The soft rubber pull tab on a running foot's sole strap needs a firm, easily found spot for thumb and finger, often wet, at a pull of about 45 N. The tab is 3 mm thick with a stepped oval eye: from the top 14.5 × 9.5 mm and 1 mm deep, then 11.5 × 6.5 mm right through. This part sits in that eye and is felt from both sides. The yearly need is 1,000.

The pad fills the eye, so the pull passes from the fingers into the whole ring. Its flange is 1.6 mm thick in a 1 mm recess and stands 0.6 mm proud, which lets the thumb find it. A plug 2 mm long fills the rest of the hole and ends flush underneath. The step between them gives the cement a ledge and keeps the pad from being pushed through.

Low round nubs stop wet fingers from slipping: 13 on the thumb's side and 8 behind, each 0.4 mm high and 2.4 mm apart. They are small enough not to hurt under a hard pull.

EPDM stands sun and rain and can be made firmer than the tab. The piece is compression moulded, parted under the flange, where the line is hidden in the eye.

The model, in build123d:

```python
"""Grip button."""

from build123d import *

TAB_T = 3
GRIP_L, GRIP_W, GRIP_T, GRIP_SUNK = 14.5, 9.5, 1.6, 1
GRIP_STEP = 1.5
NUB_R, NUB_H, NUB_PITCH, NUB_ROWS = 1, 0.4, 2.4, (4, 5, 4)

# A firm thumb pad in the eye of the soft tab
with BuildPart() as grip:
    with BuildSketch():
        Ellipse(GRIP_L / 2, GRIP_W / 2)
    extrude(amount=GRIP_T)
    with BuildSketch():
        Ellipse(GRIP_L / 2 - GRIP_STEP, GRIP_W / 2 - GRIP_STEP)
    extrude(amount=GRIP_SUNK - TAB_T)
    for row, count in zip((-1, 0, 1), NUB_ROWS):  # nubs for the thumb
        with Locations((0, row * NUB_PITCH, GRIP_T + NUB_H - NUB_R)), GridLocations(NUB_PITCH, 1, count, 1):
            Sphere(NUB_R, rotation=(90, 0, 0))
    with Locations((0, 0, GRIP_SUNK - TAB_T - NUB_H + NUB_R)), GridLocations(NUB_PITCH, NUB_PITCH, NUB_ROWS[0], 2):  # and for the finger behind
        Sphere(NUB_R, rotation=(90, 0, 0))

result = grip.part
```
